Your piece passes the push of a valve's gland nut down to the stem packing. All heights start at the top of the packing.

The packing lies in a 17 mm box whose rim is at 5 mm. A 12.9 mm stem turns through the middle. The nut screws down outside the box. Inside, it has a 21 mm bore and a flat face with a 13.5 mm hole for the stem, and that face can come down to 2 mm above the rim.

As the packing wears, a fitter tightens the nut, and your piece must be free to follow by 2.5 mm. It should slide in the box without scraping the stem. The 30 bar test pushes back on it with about 290 N. Fluids are water, oil and steam, and 20,000 are needed each year.

A flanged sleeve does this, turned, reamed and parted from C360 bar in one set-up, which keeps bore and outside in line. C360 is free-cutting, and the load is small.

The sleeve is 16.9 mm outside and 13.3 mm inside, so it slides in the 17 mm box and, when centred, clears the stem by 0.2 mm all round. A 13 mm bore would clear it by only 0.05 mm. That is too little: the sleeve can also shift 0.05 mm sideways in the box, and then it would scrape the stem. With the sleeve hard against the box, the 13.3 mm bore still leaves 0.15 mm for the stem's own play.

The flange is 20 mm across, to fit the nut's 21 mm bore, and gives the nut's face a broad ring to press on. It is 2 mm thick, so that it just reaches the rim when the nut is at its lowest.

Under the flange the sleeve is 7.5 mm long. Of that, 5 mm stands in the box and 2.5 mm is the travel asked for. A small chamfer at the lower end helps it into the box.

The part in FreeCAD (millimetres):

```python
"""Gland."""

import FreeCAD as App
import Part
from FreeCAD import Vector

PLAY = 0.1
EDGE = 0.5
STEM_BORE = 13.3  # clears the 12.9 mm stem even with the sleeve hard against the box
BOX_D = 17
GLAND_H, FLANGE_D, FLANGE_H = 9.5, 20, 2

gland = Part.makeCylinder((BOX_D - PLAY) / 2, GLAND_H)
bottom_edges = [e for e in gland.Edges if e.CenterOfMass.z < EDGE]
gland = gland.makeChamfer(EDGE / 2, bottom_edges)
flange = Part.makeCylinder(FLANGE_D / 2, FLANGE_H, Vector(0, 0, GLAND_H - FLANGE_H))
bore = Part.makeCylinder(STEM_BORE / 2, GLAND_H + 2, Vector(0, 0, -1))

result = gland.fuse(flange).removeSplitter().cut(bore)
Part.show(result)
```
